A waffle iron's rear foot also carries the fixed half of the lid's hinge, the cord and the mains connections. From the centre of the lower plate's rim plane, rear +y and up +z, the table is at z = -53 mm, the hot shell has a radius of 99.5 mm, a floor at z = -30, M4 bosses at (±24, 86.5) and a 12 mm rubber lead sleeve at z = -19, and the hinge axis lies at y = 123, z = 2, where hollow 16 mm pivots enter from both sides between lid knuckles that begin at x = ±37.2. Opened to 100 degrees, the lid's back lies 9 mm below the axis, 24 to 30 mm behind it, rising 5 degrees rearward, and presses with up to 110 N; a 7.8 mm cord enters through a grommet in an 11.5 mm hole, is gripped inside and wound outside, three 5 mm connectors are stowed, a cover screwed on from below at (±38, 124) and (0, 77) shuts the bottom, two 8 mm foot pads are stuck on at (±24, 158), and the closed iron stands on end at y = 164. Yearly need: 200,000.

It is screwed to a hot casting and encloses mains joints, so it is phenolic, moulded open at the bottom with 2.5 mm walls. Three slides core the holes for pivots, cord and leads.

The hinge barrel is 23 mm across and 73.5 mm long, which leaves 0.45 mm beside each knuckle. It is hollow, so leads can rise into it, and its end walls are 7 mm thick to bear the pivots. At 50 N a side that is 50 / (16 × 7) = 0.45 MPa.

Two buttresses at x = ±32, 4 mm thick at the top and cut to the 5 degree slope, stop the lid.

A 4 mm flange reaches y = 164 as the standing edge, and the cord winds above it. Its upturned hook leaves 6.4 to 6.9 mm to the buttresses, which pinches the cord.

Inside, a saddle and two bosses take a cord clamp, and the connectors hang mouth down in sockets. The lead hole is 11.3 mm, so it squeezes the 12 mm sleeve.

The model, in FreeCAD:

```python
"""Hinge housing."""

import FreeCAD as App
import Part
from FreeCAD import Vector
from math import cos, radians, sin, tan

LIP_Z = 53  # lower lip above the table
STEAM_GAP = 2
OPEN = 100  # the lid at rest against its stop
DRAFT = 1
SLOPE = tan(radians(DRAFT))
SHELL_R = 99.5
SHELL_H = 30
SHELL_GAP = 0.3
WIRE_H = 19
SLEEVE_HOLE = 11.3
REAR_SCREWS = [(24, 86.5), (-24, 86.5)]
CLEAR_4 = 4.5
PILOT = 2.4
PILOT_DEPTH = 11.5
EDGE_R = 1
WALL = 2.5
LEDGE = 3  # wall under the shell's floor
BOTTOM = 1 - LIP_Z
PAD_D, PAD_H = 8, 3
PAD_Z = PAD_H - LIP_Z
REAR_PADS = [(24, 158), (-24, 158)]
HINGE_Y, HINGE_Z = 123, STEAM_GAP  # the axis lies in the plane of the upper lip
HINGE_W, BARREL_W, KNUCKLE_R = 96, 73.5, 11.5
SWING_R = 12.4
DECK = HINGE_Z - SWING_R
LEDGE_FRONT, PAD_BAR_W, PAD_BAR_T = 67, 12, 7  # front of the ledge under the shell, and the bars on which the plate screws' heads bear
STOP_X, STOP_Y, STOP_T = 32, 153, 4  # two buttresses stop the open lid
HOUSING_TOP_REAR, HOUSING_REAR = 137, 144
STAND_Y = 164  # stored on end, the iron stands on this housing's flange and two heels on the lid
FLANGE_HALF = [(55, LEDGE_FRONT - 9, 6), (55, 112, 10), (35, STAND_Y, 2)]  # the cord is wound above this flange
FOOT_T, HOOK_W, HOOK_T, HOOK_H = 4, 70, 3.5, 13  # its upturned edge pinches the cord against the buttresses
BACK_LEAN = 15
PIVOT_D = 16
BARREL_END = 7
CORD_Y = 105
CORD_Z = -38
CORD_HOLE = 11.5
CORD_GAP = 6.4
SPLICES, SPLICE_D, SOCKET_Z = [(x, 108) for x in (14, 25, 36)], 5, -22  # live, neutral and earth hang mouth down in sockets
CLAMP_X = -36
CLAMP_RIDGE = 1
CLAMP_Z = CORD_Z - CORD_GAP / 2
CLAMP_SCREWS = [(CLAMP_X, CORD_Y + s * 8) for s in (1, -1)]
COVER_SCREWS, COVER_Z = [(38, 124), (-38, 124), (0, 77)], BOTTOM + 2 * WALL


def section(*corners, on="XZ", offset=0, inset=0):
    """A polygon; a third number rounds that corner."""
    place = {
        "XY": lambda p: Vector(p.x, p.y, offset),
        "XZ": lambda p: Vector(p.x, offset, p.y),
        "YZ": lambda p: Vector(offset, p.x, p.y),
    }[on]
    points = [Vector(c[0], c[1], 0) for c in corners]
    bends = []
    for i, (corner, (_, _, *radius)) in enumerate(zip(points, corners)):
        back = (points[i - 1] - corner).normalize()
        ahead = (points[(i + 1) % len(points)] - corner).normalize()
        if inset:
            corner = corner + (back + ahead) * (inset / back.cross(ahead).Length)
        if radius:
            r, half = radius[0] - inset, back.getAngle(ahead) / 2
            start = corner + back * (r / tan(half))
            middle = corner + (back + ahead).normalize() * (r / sin(half) - r)
            end = corner + ahead * (r / tan(half))
            bends.append([place(start), place(middle), place(end)])
        else:
            bends.append([place(corner)])
    edges = []
    for bend, following in zip(bends, bends[1:] + bends[:1]):
        if len(bend) == 3:
            edges.append(Part.Arc(*bend).toShape())
        edges.append(Part.LineSegment(bend[-1], following[0]).toShape())
    return Part.Face(Part.Wire(edges))


def slab(half, *corners, on="XZ"):
    """A section extruded by half to each side of its plane."""
    way = Vector(0, 1, 0) if on == "XZ" else Vector(1, 0, 0)
    return section(*corners, on=on, offset=-half).extrude(way * (2 * half))


def drafted(height, z, *corners):
    """A rounded section at z that narrows toward its top."""
    base = section(*corners, on="XY", offset=z)
    top = section(*corners, on="XY", offset=z + height, inset=height * SLOPE)
    return Part.makeLoft([base.OuterWire, top.OuterWire], True, True)


def mirrored(*corners):
    """The corners of the +x half, then those of the other."""
    return [*corners, *[(-c[0], *c[1:]) for c in reversed(corners)]]


def taper(d, z0, z1, draft=DRAFT):
    """A boss or core pin, d across at z0, that grows toward z1."""
    length = abs(z1 - z0)
    way = Vector(0, 0, 1 if z1 > z0 else -1)
    return Part.makeCone(d / 2, d / 2 + length * tan(radians(draft)), length, Vector(0, 0, z0), way)


def spread(part, places):
    """Copies of a part at these places."""
    return Part.makeCompound([part.translated(Vector(x, y, 0)) for x, y in places])


def slot(x0, x1, y, r, z):
    """The outline of a slot along x, with its ends centred on x0 and x1."""
    a, b = Vector(x0, y - r, z), Vector(x1, y - r, z)
    c, d = Vector(x1, y + r, z), Vector(x0, y + r, z)
    return Part.Wire([
        Part.LineSegment(a, b).toShape(),
        Part.Arc(b, Vector(x1 + r, y, z), c).toShape(),
        Part.LineSegment(c, d).toShape(),
        Part.Arc(d, Vector(x0 - r, y, z), a).toShape(),
    ])


def housing_form(inset=0):
    """The hinge housing as a solid; with an inset, the room inside it."""
    r, deck = KNUCKLE_R - inset, DECK - inset
    end = BARREL_W / 2 - (BARREL_END if inset else 0)
    c, s = cos(radians(DRAFT)), sin(radians(DRAFT))
    side, side_z = r * c, HINGE_Z + r * s
    foot, foot_z = side + 16 * s, side_z - 16 * c
    rear, front = Vector(-50, HINGE_Y + side, side_z), Vector(-50, HINGE_Y - side, side_z)
    arch = Part.Arc(rear, Vector(-50, HINGE_Y, HINGE_Z + r), front).toShape()
    legs = Part.makePolygon([
        front, Vector(-50, HINGE_Y - foot, foot_z), Vector(-50, HINGE_Y + foot, foot_z), rear
    ])
    barrel = Part.Face(Part.Wire([arch, *legs.Edges])).extrude(Vector(100, 0, 0)).common(
        slab(160, *mirrored((end + 20 * SLOPE, HINGE_Z - 20), (end - 20 * SLOPE, HINGE_Z + 20)))
    )
    barrel = barrel.makeFillet(EDGE_R, [e for e in barrel.Edges if isinstance(e.Curve, Part.Ellipse)])

    x = HINGE_W / 2 - inset
    form = slab(
        60, (LEDGE_FRONT + inset, BOTTOM), (HOUSING_REAR - inset, BOTTOM),
        (HOUSING_TOP_REAR - inset + inset / 6, deck, 3 - inset / 2),
        (LEDGE_FRONT + inset + 1, deck), on="YZ"
    ).common(slab(160, *mirrored((x, BOTTOM), (x - (deck - BOTTOM) * SLOPE, deck))))
    form = form.makeFillet(
        EDGE_R,
        [e for e in form.Edges if abs(e.CenterOfMass.x) > 40 and e.CenterOfMass.z > BOTTOM + 1],
    )

    ledge = -SHELL_H - (LEDGE if inset else 0)
    shell = section(
        (0, ledge), (SHELL_R + SHELL_GAP + inset, ledge, 4 + inset), (SHELL_R + SHELL_GAP + inset + 0.5, 0), (0, 0)
    ).revolve(Vector(0, 0, 0), Vector(0, 0, 1), 360)
    return form.cut(shell).fuse(barrel)


def housing_holes():
    """The cores for the pivots, the cord and the leads."""
    origin, x_axis, y_axis = Vector(0, 0, 0), Vector(1, 0, 0), Vector(0, 1, 0)
    pivot = taper(PIVOT_D + 0.25, BARREL_W / 2 - BARREL_END - 1, 90, 0.5)
    cord = taper(CORD_HOLE, HINGE_W / 2 - WALL - 1, 90, 0.5)
    sleeve = taper(SLEEVE_HOLE, 0, 70, 0.5)
    return Part.makeCompound([
        pivot.rotated(origin, y_axis, 90).translated(Vector(0, HINGE_Y, HINGE_Z)),
        pivot.rotated(origin, y_axis, -90).translated(Vector(0, HINGE_Y, HINGE_Z)),
        cord.rotated(origin, y_axis, -90).translated(Vector(0, CORD_Y, CORD_Z)),
        sleeve.rotated(origin, x_axis, 90).translated(Vector(0, SHELL_R + 4, -WIRE_H)),
    ])


saddle, tilt = CLAMP_Z + CORD_GAP, radians(OPEN - BACK_LEAN)

groove = saddle + CLAMP_RIDGE + 0.2
clamp = slab(
    8, *mirrored((1.4, groove), (2, saddle), (3.6, saddle), (4.1, DECK - 1))
).translated(Vector(CLAMP_X, CORD_Y, 0))

bar_z, bar_grow = -SHELL_H - PAD_BAR_T, PAD_BAR_T * SLOPE
bar = slab(
    160, *mirrored((PAD_BAR_W / 2, bar_z), (PAD_BAR_W / 2 + bar_grow, -SHELL_H))
).common(
    slab(60, (LEDGE_FRONT + 1, bar_z), (LEDGE_FRONT + 30, bar_z),
         (LEDGE_FRONT + 30 + bar_grow, -SHELL_H), (LEDGE_FRONT + 1 - bar_grow, -SHELL_H), on="YZ")
)

socket_r, socket_top = SPLICE_D / 2 + 3, DECK - 1
sockets = Part.makeLoft([
    slot(SPLICES[0][0], SPLICES[2][0], SPLICES[1][1], socket_r, SOCKET_Z),
    slot(SPLICES[0][0], SPLICES[2][0], SPLICES[1][1], socket_r + (socket_top - SOCKET_Z) * SLOPE, socket_top),
], True, True)

inside = (
    spread(taper(7, COVER_Z, DECK - 1), COVER_SCREWS)
    .fuse(spread(taper(6.5, CLAMP_Z, DECK - 1), CLAMP_SCREWS))
    .fuse(clamp)
    .fuse(spread(bar, [(x, 0) for x, _ in REAR_SCREWS]))
    .fuse(sockets)
    .cut(spread(taper(SPLICE_D - 0.15, SOCKET_Z + 8, SOCKET_Z, 0.5), SPLICES))
)
for places, z in ((COVER_SCREWS, COVER_Z), (CLAMP_SCREWS, CLAMP_Z)):
    inside = inside.cut(spread(taper(PILOT, z + PILOT_DEPTH, z, 0.5), places))

rear, front = [(y, HINGE_Z + ((y - HINGE_Y) * cos(tilt) - KNUCKLE_R) / sin(tilt)) for y in (STOP_Y, STOP_Y - 6)]
buttress = slab(
    STOP_T, (STOP_Y - 20, BOTTOM), (STOP_Y + 1, BOTTOM), (*rear, 1), front, (STOP_Y - 20, DECK - 1), on="YZ"
).common(slab(160, *mirrored((STOP_T / 2 + 0.8, BOTTOM), (STOP_T / 2, rear[1] + 1))))

hook_y = STAND_Y - 0.2
hook_top = BOTTOM + FOOT_T + HOOK_H
hook = drafted(
    HOOK_H, BOTTOM + FOOT_T, *mirrored((HOOK_W / 2, hook_y - HOOK_T, 1.5), (HOOK_W / 2, hook_y, 1.5))
)
hook = hook.makeFillet(EDGE_R, [e for e in hook.Edges if e.CenterOfMass.z > hook_top - 0.1])
flange = drafted(FOOT_T, BOTTOM, *mirrored(*FLANGE_HALF)).fuse(hook)

screw_holes = spread(
    Part.makeCylinder(CLEAR_4 / 2, PAD_BAR_T, Vector(0, 0, -SHELL_H - PAD_BAR_T)), REAR_SCREWS
)
housing = (
    housing_form()
    .fuse(flange)
    .fuse(spread(buttress, [(STOP_X, 0), (-STOP_X, 0)]))
    .cut(housing_form(WALL).cut(inside))
    .cut(housing_holes())
    .cut(spread(taper(PAD_D + 0.4, PAD_Z, BOTTOM), REAR_PADS))
    .cut(screw_holes)
    .removeSplitter()
)

result = housing
Part.show(result)
```
